An 8000 kg vehicle is lifted by crane on swivel hoist rings fixed to the vertical faces of its frame beams. This part is the seat between one ring and its beam.

- Ring: M24 stud, 26 mm long below its shoulder. Its swivelling body reaches 43 mm from the stud's axis.
- Pull: 20 kN upwards, parallel to the beam's face and 28 mm out from the seat. Any four rings may carry the whole vehicle.
- Beam: S355 tube with a 9.5 mm wall, which is still to be threaded M24 in line with the stud.
- A cover plate lies on the beam's face, and its raised pattern stands 6.3 mm above that face. It has a 132 × 72 mm window centred on the stud, long side level. The ring must swivel over the plate without touching it.
- Quantity: 80 a year.

The beam's wall alone gives an M24 stud only 9.5 mm of thread. A 15.88 mm pad brings the total to 25.4 mm, a little more than one diameter, and the 26 mm stud fills it.

The same thickness lifts the ring's seat 9.6 mm clear of the cover plate's pattern, so the body can swivel past the window's edge.

The pad is 120 × 60 mm, which leaves 6 mm all round in the window. It is welded to the beam. The pull acts 44 mm from the beam's face, so the long welds take 20 kN × 44 / 60 = 15 kN as a couple. The weld must stay within the window's 6 mm, so its legs are 5 mm and its throat is 3.5 mm. On 120 mm of weld that is about 35 MPa.

It is laser-cut from S355, the same steel as the beam, with 4 mm corner radii. The hole is threaded M24 only after welding, in one pass through pad and beam: threads cut separately would not meet, and the stud would jam where the beam begins.

The part in FreeCAD (millimetres):

```python
"""Ring pad."""

import FreeCAD as App
import Part
from FreeCAD import Vector

T16 = 15.88
RING_PAD = (120, 60)


def make_plate(size, radius, thickness, *drilled):
    """A plain cut plate; drilled: (diameter, places)."""
    x, y = size
    plate = Part.makeBox(x, y, thickness, Vector(-x / 2, -y / 2, 0))
    corners = [e for e in plate.Edges if e.BoundBox.ZLength > thickness / 2]
    plate = plate.makeFillet(radius, corners)
    for diameter, places in drilled:
        for px, py in places:
            plate = plate.cut(Part.makeCylinder(diameter / 2, thickness + 2, Vector(px, py, -1)))
    return plate


result = make_plate(RING_PAD, 4, T16, (24, [(0, 0)]))
Part.show(result)
```
